Please take on the working surface of a portable welding table: 20,000 a year, at least 680 x 450 mm, and as light as you can make it.

Datum: the centre of the surface, x to the right, y to the rear.

- **Supports below:** two rails with M5 screws at x = ±304, y = 0 and ±163 mm. Pan heads are 9.5 mm across and 3.7 mm high, and must not touch the work.
- **Rear and right edges:** each takes two M6 clinch nuts for a sliding stop, at ±275 mm (rear) and ±152.5 mm (right), 14 mm below the surface. Their shanks need 8.7 mm holes.
- **Front edge:** two 8 mm handle rods slide through it at x = ±61 mm, also 14 mm down. Their second bearing is a guide spot-welded to the underside, which needs flat sheet over x = ±73 mm, y = -206 to -224 mm.

Clamp arms up to 25 mm across must reach work in the middle. Design for 1,470 N spread over the surface. Welding current passes from the work to a clamp on the edge. Spatter, grinding and damp.

Lightness points to thin sheet, and clamps in the middle mean cutting it open. I use 2 mm DC01, 760 x 510 mm, with three slots 559 mm long, 142 mm apart and 28 mm clear.

The strips between the slots then span 608 mm between the rails and bend with 24.9 N·m. Flat, a strip would see 328 MPa and yield. Lips turned down 15 mm along the slots bring this to about 100 MPa, and their tapered ends leave the round slot ends free for the die. A compact heavy load in the middle remains the weak case.

A 28 mm rim stiffens the outside and carries the nuts and, with the guide, the handle, whose 8.8 mm holes allow for scatter in a bent rod. Dimples 4 mm deep sink the screw heads.

Dies pierce and flange the sheet, and the rim is folded on a brake with relieved corners. The finish is 8 µm of zinc, which conducts; paint would not.

The part in FreeCAD (millimetres):

```python
"""Top. Lies face down: +y is the front rim."""

import FreeCAD as App
import Part
from FreeCAD import Vector

SHEET, BEND_R, CORNER_R, NOTCH_R = 2, 2, 3, 1
M5_HOLE = 5.5
CLINCH_HOLE = 8.7
TOP_L, TOP_W, RIM, RIM_HOLE_Z = 760, 510, 28, 14
RIM_GAP = 0.4  # the folded rim has open, relieved corners
RIM_CORNER_R = 2
SLOT_L, SLOT_W, SLOT_PITCH = 559, 28, 142
LIP_L, LIP_DEPTH, LIP_TAPER, LIP_R = 515, 15, 12, 1  # the lips stiffen the strips between the slots
SLOT_END = SLOT_W + 2 * (LIP_R + SHEET)  # the round ends are as wide as the lips' bends
SCREW_X, SCREW_PITCH = 304, 163
DIMPLE_D, DIMPLE_H = 9.8, 4  # a flat floor that sinks the whole head
HANDLE_SPAN = 122
HANDLE_HOLE = 8.8
LONG_SPAN = 550
SHORT_SPAN = 305
SIDES = (-1, 1)


def both_ways(corners):
    """The left half of an outline, with its mirror image."""
    return corners + [(-x, y) for x, y in reversed(corners)]


def polygon_face(points):
    return Part.Face(Part.makePolygon(points + points[:1]))


def flange(corners, corner_r, r=BEND_R):
    """A bend that starts at y = 0, and the flat that follows it."""
    x0, x1 = corners[0][0], corners[-1][0]
    bent = r + SHEET
    section = polygon_face(
        [Vector(x0, 0, 0), Vector(x1, 0, 0), Vector(x1, 0, SHEET), Vector(x0, 0, SHEET)]
    )
    bend = section.revolve(Vector(0, 0, bent), Vector(1, 0, 0), 90)
    flat = polygon_face([Vector(x, bent, bent + z) for x, z in corners])
    flat = flat.extrude(Vector(0, -SHEET, 0))
    edges = [
        e
        for e in flat.Edges
        if abs(e.tangentAt(e.FirstParameter).y) > 0.99 and e.CenterOfMass.z > bent + 1
    ]
    return bend.fuse(flat.makeFillet(corner_r, edges))


def slot(y):
    """A cutter with round ends, along x."""
    r = SLOT_END / 2
    x = SLOT_L / 2 - r
    a, b = Vector(-x, y - r, 0), Vector(x, y - r, 0)
    c, d = Vector(x, y + r, 0), Vector(-x, y + r, 0)
    outline = [
        Part.LineSegment(a, b),
        Part.Arc(b, Vector(x + r, y, 0), c),
        Part.LineSegment(c, d),
        Part.Arc(d, Vector(-x - r, y, 0), a),
    ]
    wire = Part.Wire([g.toShape() for g in outline])
    return Part.Face(wire).extrude(Vector(0, 0, SHEET))


def turned(part, angle):
    """The part, turned about the middle of the top."""
    return part.rotated(Vector(0, 0, 0), Vector(0, 0, 1), angle)


BENT = BEND_R + SHEET
DECK_L, DECK_W = TOP_L - 2 * BENT, TOP_W - 2 * BENT
LIP = both_ways([(-LIP_L / 2, 0), (LIP_TAPER - LIP_L / 2, LIP_DEPTH - LIP_R - SHEET)])
SLOT_YS = (-SLOT_PITCH, 0, SLOT_PITCH)
DIMPLES = [(s * SCREW_X, k * SCREW_PITCH) for s in SIDES for k in (-1, 0, 1)]


def rim_outline(size):
    """The rim widens past its bend, to close the corner."""
    end = size / 2 - SHEET - RIM_GAP
    return both_ways([(BENT + NOTCH_R - size / 2, 0), (-end, 3), (-end, RIM - BENT)])


LONG_RIM, SHORT_RIM = rim_outline(TOP_L), rim_outline(TOP_W)

top = Part.makeBox(DECK_L, DECK_W, SHEET, Vector(-DECK_L / 2, -DECK_W / 2, 0))
notches = [
    Part.makeCylinder(NOTCH_R, SHEET, Vector(i * DECK_L / 2, j * DECK_W / 2, 0))
    for i in SIDES
    for j in SIDES
]
top = top.cut(notches + [slot(y) for y in SLOT_YS])

long_rim = flange(LONG_RIM, RIM_CORNER_R).translated(Vector(0, DECK_W / 2, 0))
short_rim = flange(SHORT_RIM, RIM_CORNER_R).translated(Vector(0, DECK_L / 2, 0))
lip = flange(LIP, CORNER_R, r=LIP_R)
flanges = []
for turn in (0, 180):
    flanges += [turned(long_rim, turn), turned(short_rim, turn + 90)]
    for y in SLOT_YS:
        flanges.append(turned(lip.translated(Vector(0, y - SLOT_END / 2, 0)), turn))
top = top.multiFuse(flanges).removeSplitter()

cone = Part.makeCone(DIMPLE_D / 2 + DIMPLE_H, DIMPLE_D / 2, DIMPLE_H)
dimples = [cone.translated(Vector(x, y, 0)) for x, y in DIMPLES]
screw_holes = [Part.makeCylinder(M5_HOLE / 2, RIM, Vector(x, y, 0)) for x, y in DIMPLES]
top = top.multiFuse([d.translated(Vector(0, 0, SHEET)) for d in dimples])
top = top.cut(dimples).cut(screw_holes)

for turn, reach, span, d in (
    (0, TOP_W, HANDLE_SPAN, HANDLE_HOLE),
    (180, TOP_W, LONG_SPAN, CLINCH_HOLE),
    (-90, TOP_L, SHORT_SPAN, CLINCH_HOLE),
):
    for s in SIDES:
        hole = Part.makeCylinder(
            d / 2, SHEET, Vector(s * span / 2, reach / 2, RIM_HOLE_Z), Vector(0, -1, 0)
        )
        top = top.cut(turned(hole, turn))

result = top.removeSplitter()
Part.show(result)
```
